A toy quadcopter's camera sits in a small drum across the nose, tilted by hand. The drum is split at its middle; this is the right half. Datum: drum axis and joint face, mm.
- Camera module: 8 × 8 × 4 body, from 3.1 ahead of the axis to 0.9 behind; lens barrel ∅7.4 pointing forward; flat ribbon leaving at the back.
- Other half: cemented on the joint face.
- Body: cheek 8.2 from the joint face, with a saddle for a ∅3 pin.
- Foam washer between drum and cheek: ∅9.2, bore 3, free thickness 2, to be squeezed by about 30 %.
- Tilt from 10° up to 45° down. Available stops: an edge 6.6 behind and 2.2 below the axis, which stands only from 7.7 to 8.2 off the joint face, and a nose wall 4.8 ahead, starting 4.2 above it, with an arch for the lens, 10.8 wide and 3.5 high, cut into its lower edge at the middle.
- One-pull moulds; 100,000 a year.

Splitting the drum across the lens lets each half draw straight off its core, with half of the barrel hole and half of the ribbon slot open at the joint face. I mould it in ABS.

The drum is 12.6 mm across with a 10.4 mm bore, which leaves a 1.1 mm wall. Inside, one rib backs the camera module and another stops it sideways, so it is located before the halves are cemented.

The outer end is sunk 1.2 mm to seat the foam washer. From that seat to the cheek is 8.2 − 6.8 = 1.4 mm, so the 2 mm foam is squeezed by 30 % and holds the tilt by friction. A 3 mm pin stands up through the washer and runs 1.7 mm past the drum's end into the saddle.

Two ribs reach out to 8.1 mm radius. One meets the edge behind the drum at 12° up, 2° later than asked; the other meets the nose wall at 45° down. Both run out to the drum's end, 8 mm from the joint face: the first overlaps its edge by only 8 − 7.7 = 0.3 mm there, and the second strikes the wall beside the arch.

The first stop is late because its edge lies atan(2.2 / 6.6) = 18.4° below the horizontal and the rib's face only 7°, which gives 11.4°; draft takes 0.07 mm off the face at the drum's end, another 0.6°. To stop at 10°, the face must go from 97° to 99° in `CAMERA_STOPS`. The ribbon slot must then grow from 2.4 to 2.8 mm wide in both halves, or it would cut a loose sliver off the rib's tip.

The model, in build123d:

```python
"""Camera half right. Built along z from the joint face toward the cheek; +x is up and -y is ahead."""

from math import cos, radians, sin, tan
from build123d import *

CUT = Mode.SUBTRACT
SIDES = (1, -1)
THIN = 1.0
RIB_DRAFT = 0.6
DRUM_D = 12.6
DRUM_W = 16
PIN_D = 3
WASHER_D = 9.2
WASHER_SEAT = DRUM_W / 2 - 1.2
DRUM_BORE = 10.4
BARREL_D = 7.4
SENSOR = 8
SENSOR_Y = (-3.1, 0.9)
CAMERA_STOPS, STOP_R = (8, 97), 8.1  # the ribs' working faces, from the top toward the back


def polar(r, angle, about=(0, 0)):
    return about[0] + r * cos(radians(angle)), about[1] + r * sin(radians(angle))


def rect(x0, x1, y0, y1):
    return [(x0, y0), (x1, y0), (x1, y1), (x0, y1)]


def flip(points, side):
    return [(side * x, y) for x, y in points]


def inset(points, by):
    """The polygon with every edge moved inward."""
    pairs = list(zip(points, points[1:] + points[:1]))
    turn = 1 if sum(a[0] * b[1] - b[0] * a[1] for a, b in pairs) > 0 else -1
    normals = [Vector(a[1] - b[1], b[0] - a[0]).normalized() * turn for a, b in pairs]
    moves = [(m + n) * (by / (1 + m.dot(n))) for m, n in zip(normals[-1:] + normals, normals)]
    return [(x + m.X, y + m.Y) for (x, y), m in zip(points, moves)]


def block(points, z0, z1, draft=RIB_DRAFT, at=None):
    """A polygon extruded from z0 to z1 and narrowing that way. It has its true size at z0, or at the height given."""
    slope = tan(radians(draft)) * (1 if z1 > z0 else -1)
    ends = [[(x, y, z) for x, y in inset(points, slope * (z - (z0 if at is None else at)))] for z in (z0, z1)]
    return Solid.make_loft([Wire.make_polygon(end) for end in ends], ruled=True)


def peg(at, d, z0, z1, draft=RIB_DRAFT):
    """A round boss or core pin from z0 to z1, narrowing that way."""
    base, high = Plane((*at, z0), x_dir=(1, 0, 0), z_dir=(0, 0, z1 - z0)), abs(z1 - z0)
    if not draft:
        return Solid.make_cylinder(d / 2, high, base)
    return Solid.make_cone(d / 2, d / 2 - high * tan(radians(draft)), high, base)


def camera_openings():
    """For the lens barrel and the ribbon; the drum's axis is z, and it looks along -y."""
    return [Solid.make_cylinder(BARREL_D / 2 + 0.03, 6, Plane((0, -2.5, 0), z_dir=(0, -1, 0))),
            block(rect(-1.2, 1.2, 4, 9), -2.6, 2.6, 0)]


up = 1

half, floor = DRUM_W / 2, WASHER_SEAT - THIN
with BuildPart() as part:
    add(peg((0, 0), DRUM_D, 0, half))
    add(peg((0, 0), WASHER_D + 0.4, half, WASHER_SEAT), mode=CUT)
    add(peg((0, 0), PIN_D, WASHER_SEAT, half + 1.7, 0))
    # two ribs are the stops at the ends of the tilt
    for angle, side in zip(CAMERA_STOPS, SIDES):
        root, tip = polar(5, angle), polar(STOP_R, angle)
        add(block(flip([root, tip, polar(1.2, angle + side * 90, tip), polar(1.2, angle + side * 90, root)], up), 0, half, 0.5))
    add(peg((0, 0), DRUM_BORE, 0, floor), mode=CUT)
    add(block(rect(-3, 3, SENSOR_Y[1] + 0.03, SENSOR_Y[1] + THIN), floor, 2.8, 0.5, at=2.8))
    add(block(rect(-0.5, 0.5, SENSOR_Y[0] + 0.8, SENSOR_Y[1] + 0.5), floor, SENSOR / 2, 0))
    add(camera_openings(), mode=CUT)

result = part.part
```
